A cable chain and an air filter run beside a robot's cantilever arm and need something to lie in. 300 a year.

Datum: x = 0 is the arm's centre line, outward positive; y = 0 is the carriage plate's front edge, toward the tip positive; z = 0 is the arm's underside.
- The arm is 45 mm wide, has a 12 mm aluminium sole that can be tapped, and ends at y = 1,088.
- The carriage plate's top is also at z = 0. It reaches out to x = 108.
- The chain is 45 mm wide, centred on x = 70, and lies at z = 0 from y = 545 toward the tip. Its fixed end has two M4 holes at y = 555, x = 58.75 and 81.25.
- The filter is 34 mm across and 136 mm long over its ports. Its axis is at x = 92, z = 40, its middle at y = 90. It has two M4 threads in its foot at y = 60 and 120, and must be reachable from the side.
- Load: about 1 kg a metre, shaken at 12 m/s².

Light, long and open on top: that is an L of thin sheet. I take 1.52 mm DC01, laser-cut, bent once and powder-coated. The upright wall keeps the chain in and stiffens the floor along its length.

The floor starts 5 mm inside the arm's centre line, so it laps under the sole, where five M4 at 250 mm pitch hold it from below. It reaches out to x = 120, which leaves 26 mm beside the chain. The wall rises 104 mm above the floor.

At the carriage the floor stops 2 mm short of the plate, while the wall runs on for another 30 mm beside it with 10 mm of clearance. A window of 140 x 36 mm in the wall, with 8 mm corners, lies opposite the filter. Chain and filter are fastened through plain 4.5 mm holes in the floor, since the sheet is too thin to tap.

CAD program (CadQuery, mm):

```python
"""Right tray. The brief's datum lies at x = 145, y = -115, z = 574 here, and the arm's tip points to -y."""

import cadquery as cq

GAUGE_16 = 1.52
CARRIAGE_Y0 = -115
CARRIAGE_Z1 = 574
MEMBER_X = 145
MEMBER_Y0 = -1203
TRAY_X = 265
TRAY_TOP = 678
TRAY_Y1 = -85
CROSS_CHAIN_X = 215
CROSS_CHAIN_Y = -750
CROSS_CHAIN_W = 45
CROSS_CHAIN_RUN = 60
CHAIN_PLATE = 30
CLEAR = {2.9: 3.4, 3: 3.4, 4: 4.5, 5: 5.5, 6: 6.6, 8: 9, 12: 13.5}

TRAY_SCREWS = [(MEMBER_X + 10, y) for y in range(MEMBER_Y0 + 53, CARRIAGE_Y0, 250)]
# The two screws of the chain's fixed end plate
TRAY_CHAIN_SCREWS = [
    (CROSS_CHAIN_X + dx, CROSS_CHAIN_Y + CROSS_CHAIN_RUN + CHAIN_PLATE * 2 / 3)
    for dx in (-CROSS_CHAIN_W / 4, CROSS_CHAIN_W / 4)
]
LINE_FILTER = (TRAY_X - 28, -205)
LINE_FILTER_SCREWS = [(LINE_FILTER[0], LINE_FILTER[1] + dy) for dy in (-30, 30)]

floor = CARRIAGE_Z1 - GAUGE_16

# Folded sheet, bent with an inside radius of one gauge
sheet = (
    cq.Workplane("XZ", origin=(0, TRAY_Y1, 0))
    .moveTo(MEMBER_X - 5, floor)
    .lineTo(TRAY_X - 2 * GAUGE_16, floor)
    .tangentArcPoint((TRAY_X, floor + 2 * GAUGE_16), relative=False)
    .lineTo(TRAY_X, TRAY_TOP)
    .lineTo(TRAY_X - GAUGE_16, TRAY_TOP)
    .lineTo(TRAY_X - GAUGE_16, floor + 2 * GAUGE_16)
    .tangentArcPoint((TRAY_X - 2 * GAUGE_16, floor + GAUGE_16), relative=False)
    .lineTo(MEMBER_X - 5, floor + GAUGE_16)
    .close()
    .extrude(TRAY_Y1 - MEMBER_Y0)
)

# The floor stops short of the wall's end
notch = cq.Workplane("XY", origin=(0, CARRIAGE_Y0 - 2, floor)).box(
    2 * TRAY_X, TRAY_Y1 - CARRIAGE_Y0 + 2, 10, centered=(True, False, False)
)
sheet = sheet.cut(notch)

# Clearance holes through the floor
screw_holes = (
    cq.Workplane("XY", origin=(0, 0, floor - 1))
    .pushPoints(TRAY_SCREWS + TRAY_CHAIN_SCREWS + LINE_FILTER_SCREWS)
    .circle(CLEAR[4] / 2)
    .extrude(GAUGE_16 + 2)
)
sheet = sheet.cut(screw_holes)

# Window in the wall beside the line filter
window = (
    cq.Workplane("YZ", origin=(TRAY_X - 5, LINE_FILTER[1], CARRIAGE_Z1 + 40))
    .rect(140, 36)
    .extrude(10)
    .edges("|X")
    .fillet(8)
)
sheet = sheet.cut(window)

result = sheet
```
